A wooden whale on a table needs a tail with flukes that people will also use as its handle, 300 a year. It is glued to the rear face of an upright rosewood plate, 100 mm high and wide, which has two 6 mm holes, 12 mm deep, on its centreline at 35 and 47 mm above the table, for bought fluted dowels of 6 x 25 mm that enter it by 11 mm. Behind that face there is room for 80 mm of length and up to 120 mm of height above the table; a hand may pull back, sideways or down with 100 N while the other grips the plate, and the tail should be light, because the plate, 18 mm thick, has to stand alone with it.

A curved neck is weak where the grain runs out across it. The tail is cut from 16 mm rosewood with its grain at 55° to the table, up the neck. It rises from a root 31 mm high to two round flukes, 98 mm above the table and 57 mm behind the plate.

The dowels go 14 mm into the root, in holes 15 deep. Pulled sideways at the tip, 100 N x 57 mm levers on them over half the 15 mm wide root face: 5700 / 7.5 = 760 N, or 1.8 MPa on the glue of two dowels 11 mm deep. Twist comes on top, so this case is to be tested.

The outline is routed. The sharp inside corners at the flukes keep a 2.5 mm radius for the cutter, and the front fluke runs into the neck with 9 mm. The holes enter through the root's edge, so they are drilled in a jig. Edges are eased by 0.5 mm.

The part in FreeCAD (millimetres):

```python
"""Tail, drawn by points behind the plate and above the table, then laid flat with the lower end of its root at the origin."""

import math

import FreeCAD as App
import Part
from FreeCAD import Vector

EASE = 0.5  # chamfer on the edges that a hand meets
TAIL_T = 16
TAIL_GRAIN = 55  # slope of the grain, which runs up the neck
TAIL_INSIDE_R = 2.5  # sharp corners at the flukes keep the cutter's radius
TAIL_TIP_R = 3
TAIL_NECK_R = 9
ROOT_LOW, ROOT_HIGH = (0, 24), (0, 55)
TAIL_ARCS = [  # each from the end of the last: a point on it, its end, the radius that rounds that end
    ((35.5, 43), (45, 87), TAIL_INSIDE_R),  # belly
    ((52.5, 88.5), (58, 95), TAIL_TIP_R),  # rear fluke, below
    ((50, 98), (42, 93), TAIL_INSIDE_R),  # rear fluke, above
    ((33, 98), (20.5, 89.5), TAIL_TIP_R),  # front fluke, above
    ((25, 86), (30.5, 83), TAIL_NECK_R),  # front fluke, below
    ((20.5, 62), ROOT_HIGH, 0),  # back
]
WOOD_DOWEL_D = 6  # diameter, and the drill's
WOOD_DOWEL_L = 25  # length
DOWEL_HEIGHTS = (35, 47)
DOWEL_IN_PLATE = 11
TAIL_HOLE_DEPTH = WOOD_DOWEL_L - DOWEL_IN_PLATE + 1


def point_towards(center, target, distance):
    return center + (target - center).normalize() * distance


def short_arc(center, radius, start, end):
    middle = point_towards(center, (start + end) * 0.5, radius)
    return Part.Arc(start, middle, end).toShape()


def fillet_center(corner, radius, before, through_before, after, through_after):
    """Centre of the fillet between two circles that meet at the corner."""
    c1, c2 = before.Center, after.Center
    # the fillet lies on the side of each circle where the other arc runs
    r1 = before.Radius + (radius if (through_after - c1).Length > before.Radius else -radius)
    r2 = after.Radius + (radius if (through_before - c2).Length > after.Radius else -radius)
    distance = (c2 - c1).Length
    along = (distance**2 + r1**2 - r2**2) / (2 * distance)
    across = math.sqrt(r1**2 - along**2)
    u = (c2 - c1).normalize()
    n = Vector(-u.y, u.x, 0)
    candidates = [c1 + u * along + n * across, c1 + u * along - n * across]
    return min(candidates, key=lambda p: (p - corner).Length)


def tail_outline():
    circles = []
    start = Vector(*ROOT_LOW)
    for through, end, _ in TAIL_ARCS:
        circles.append(Part.Circle(start, Vector(*through), Vector(*end)))
        start = Vector(*end)

    edges = []
    start = Vector(*ROOT_LOW)
    for i, (through, end, radius) in enumerate(TAIL_ARCS):
        circle = circles[i]
        corner = Vector(*end)
        if radius:
            following = circles[i + 1]
            center = fillet_center(
                corner, radius, circle, Vector(*through), following, Vector(*TAIL_ARCS[i + 1][0])
            )
            fillet_start = point_towards(circle.Center, center, circle.Radius)
            fillet_end = point_towards(following.Center, center, following.Radius)
            edges.append(short_arc(circle.Center, circle.Radius, start, fillet_start))
            edges.append(short_arc(center, radius, fillet_start, fillet_end))
            start = fillet_end
        else:
            edges.append(short_arc(circle.Center, circle.Radius, start, corner))
            start = corner
    edges.append(Part.LineSegment(start, Vector(*ROOT_LOW)).toShape())
    return Part.Wire(edges)


dowel_holes = [
    Part.makeCylinder(WOOD_DOWEL_D / 2, TAIL_HOLE_DEPTH, Vector(0, height, TAIL_T / 2), Vector(1, 0, 0))
    for height in DOWEL_HEIGHTS
]

tail = Part.Face(tail_outline()).extrude(Vector(0, 0, TAIL_T))
face_edges = [e for e in tail.Edges if abs(e.Vertexes[0].Z - e.Vertexes[-1].Z) < 1e-6]
tail = tail.makeChamfer(EASE, face_edges)
for hole in dowel_holes:
    tail = tail.cut(hole)

# the tail on its board, grain along x
result = tail.translated(Vector(0, -ROOT_LOW[1], 0)).rotated(Vector(0, 0, 0), Vector(0, 0, 1), -TAIL_GRAIN)
Part.show(result)
```
